- Top face and keys of a hand-held measuring instrument, used with thin gloves and oily fingers.
- Datum: centre of the display window, on the floor of the cover's recess (mm).
- Recess: 0.3 deep, x ±63.4, y -21.7 to 18.7 at the ends, bulging to 22.7 in the middle.
- Display: a pane 53 x 32 lies flush with the floor, over an opening 48.5 x 27.5.
- Eight switches at x ±38 and ±52.5, y 0.5 and -10.5, below openings of 9 x 7. Their stems stand 0.35 above the floor, move 0.25 and need 1.6 N.
- A key should need less than 4 N in all, and must not rest on its stem.
- No liquid may enter at the keys.
- 1,500 a year.

One unbroken film seals all eight keys, where separate caps would leave eight gaps. I use soft PVC, 0.3 mm thick, which fills the recess flush and can be embossed hot. It is then trimmed to leave 0.2 mm round the edge.

Each key is a raised pad of 10.8 x 8.4 mm, 0.6 mm high with 15° flanks, so a gloved finger can feel it. The hollow beneath follows the pad and keeps the film even. Its roof is 0.6 mm above the floor, which leaves 0.25 mm over the stem, so the switch is not preloaded.

Neighbouring keys are 2.6 mm apart at the closest. With a grade of about 500 MPa I expect 3.3 N a key, to be tested.

The window is 48 x 27 mm, so the film overlaps the pane by 2.5 mm all round and covers its joint.

The model, in build123d:

```python
"""Overlay. The brief's datum, the window's centre on the recess floor, lies at x = MID_X, y = 0, z = 0."""

from build123d import *

LENGTH = 140
MID_X = LENGTH / 2
BULGE, BULGE_X, BULGE_BLEND = 4, 24, 60
FILM = 0.3
OVERLAY_X, OVERLAY_Y, OVERLAY_R = 6.8, (-21.5, 18.5), 2.5
KEYS = [(MID_X + x, y) for x in (-52.5, -38, 38, 52.5) for y in (0.5, -10.5)]
KEY, WINDOW_AT, WINDOW = (10.8, 8.4, 2), (MID_X, 0), (48, 27)
WINDOW_R = 0.6  # left by the cutter
EMBOSS = 0.6


def plan(x0, y0, y1, corner=0):
    """A rectangle whose far side bulges."""
    x1 = LENGTH - x0
    with BuildSketch() as sketch:
        with BuildLine():
            Polyline((BULGE_X, y1), (x0, y1), (x0, y0), (x1, y0), (x1, y1), (LENGTH - BULGE_X, y1))
            ThreePointArc((LENGTH - BULGE_X, y1), (MID_X, y1 + BULGE), (BULGE_X, y1))
        make_face()
        fillet(sketch.vertices().filter_by_position(Axis.X, x0 + 1, x1 - 1), BULGE_BLEND)
        if corner:
            ends = sketch.vertices().group_by(Axis.X)
            fillet(ends[0] + ends[-1], corner)
    return sketch.sketch


def key_pads(inset):
    """The raised keys of the overlay or, with an inset, the hollows under them."""
    with BuildPart() as pads:
        with BuildSketch(Plane.XY.offset(FILM - inset)), Locations(KEYS):
            RectangleRounded(KEY[0] - 2 * inset, KEY[1] - 2 * inset, KEY[2] - inset)
        extrude(amount=EMBOSS, taper=15)
    return pads.part


def overlay_blank():
    with BuildSketch() as blank:
        add(plan(OVERLAY_X, *OVERLAY_Y, OVERLAY_R))
        with Locations(WINDOW_AT):
            RectangleRounded(*WINDOW, WINDOW_R, mode=Mode.SUBTRACT)
    return blank.sketch


with BuildPart() as overlay:
    extrude(overlay_blank(), FILM, dir=(0, 0, 1))
    add(key_pads(0))
    add(key_pads(FILM), mode=Mode.SUBTRACT)

result = overlay.part
```
